Upper side guard of a robot cell, see-through, one per cell and 60 a year. Heights are from the floor, and lengths from the middle of the side, rear positive. M6 nuts sit in the posts at ±545 (heights 965, 1,245, 1,525) and in the roof beam at -300, 0 and 300 (height 1,810). The lower edge rests at 925 in a strip with a 6.5 mm slot. Keep clear of the hinge blocks, which start at ±552 and at height 1,723, and of door rods 16 mm outside the posts. Door stops with 18 mm washers must seat on the posts at ±545, height 1,605. A wired switch box, 90 x 150, sticks out at -455, height 1,320, and has to stay when the guard comes off. A control station hangs on two M4 screws at -380, heights 1,100 and 1,200. It must stop a 3 kg pack thrown at 5.4 m/s.

The thrown pack carries ½ x 3 x 5.4² = 44 J, so I choose polycarbonate, which bends where acrylic would shatter. A 6 mm sheet fits the 6.5 mm slot and stays 10 mm clear of the door rods. It is routed in one go, 1,184 x 910 mm, with 8 mm corners so no crack starts there.

The nine fixing holes are 8 mm for M6 screws. Over the 1,090 mm between the outer rows, polycarbonate grows about 1.5 mm in 20 °C, and the 1 mm of play round each screw takes that up.

The upper corners are cut out 45 x 120 mm for the hinge blocks. Two 24 mm holes let the door stops seat on steel rather than squeeze the plastic. A 96 x 156 mm window leaves 3 mm round the switch box, so the guard lifts off over it while it stays wired. Two 5.5 mm holes take the station.

The model, in CadQuery:

```python
"""Isolator guard."""

import cadquery as cq

BOTH = (-1, 1)
DEPTH = 1240
HEIGHT = 1855
TUBE = 90
POST_Y = (DEPTH - TUBE) / 2
RAIL_TOP, ROOF_UNDER = 180, HEIGHT - TUBE
ROOF_Z = HEIGHT - TUBE / 2
GUARD_T, GUARD_Z, GUARD_HALF, GUARD_NOTCH = 6, (925, 1835), 592, (45, 120)
POST_NUT_IN = 30  # the rivet nuts in a post's side stand this far inboard, where a key passes the hinge rod
GUARD_SCREW_Z, GUARD_SCREW_Y = (965, 1245, 1525), (-300, 0, 300)
STATION_AT = (-380, 1150)
STATION_SCREWS = 100
ISOLATOR = (90, 150, 80)
ISOLATOR_AT = (620, -455, 1320)
ISOLATOR_GAP = 3
DOOR_Z = (RAIL_TOP + ROOF_UNDER) / 2
STOP_GUARD_HOLE = 24
DOOR_HALF = 633

BUMPER_Z = [DOOR_Z + s * DOOR_HALF for s in BOTH]
POST_NUT_Y = POST_Y - POST_NUT_IN
GUARD_SCREWS = [(s * POST_NUT_Y, z) for s in BOTH for z in GUARD_SCREW_Z] + [(y, ROOF_Z) for y in GUARD_SCREW_Y]
STATION_HOLES = [(STATION_AT[0], STATION_AT[1] + s * STATION_SCREWS / 2) for s in BOTH]


def guard_outline():
    """x along the frame's side, y up from the floor; the upper corners clear the hinge blocks."""
    w, (low, high), inner, notch = GUARD_HALF, GUARD_Z, GUARD_HALF - GUARD_NOTCH[0], GUARD_Z[1] - GUARD_NOTCH[1]
    return [(-w, low), (w, low), (w, notch), (inner, notch), (inner, high), (-inner, high), (-inner, notch), (-w, notch)]


def make_side_guard():
    return (
        cq.Workplane("XY")
        .polyline(guard_outline())
        .close()
        .extrude(GUARD_T)
        .edges("|Z")
        .fillet(8)
        .faces(">Z")
        .workplane(origin=(0, 0, 0))
        .pushPoints(GUARD_SCREWS)
        .hole(8)
        .pushPoints(STATION_HOLES)
        .hole(5.5)
        .pushPoints([(s * POST_NUT_Y, BUMPER_Z[1]) for s in BOTH])
        .hole(STOP_GUARD_HOLE)
    )


def isolator_window():
    return (
        cq.Workplane("XY")
        .center(*ISOLATOR_AT[1:])
        .rect(ISOLATOR[0] + 2 * ISOLATOR_GAP, ISOLATOR[1] + 2 * ISOLATOR_GAP)
        .extrude(GUARD_T)
        .edges("|Z")
        .fillet(8)
    )


def make_isolator_guard():
    """The right side guard: it comes off over the isolator, which stays wired."""
    return make_side_guard().cut(isolator_window())


result = make_isolator_guard()
```
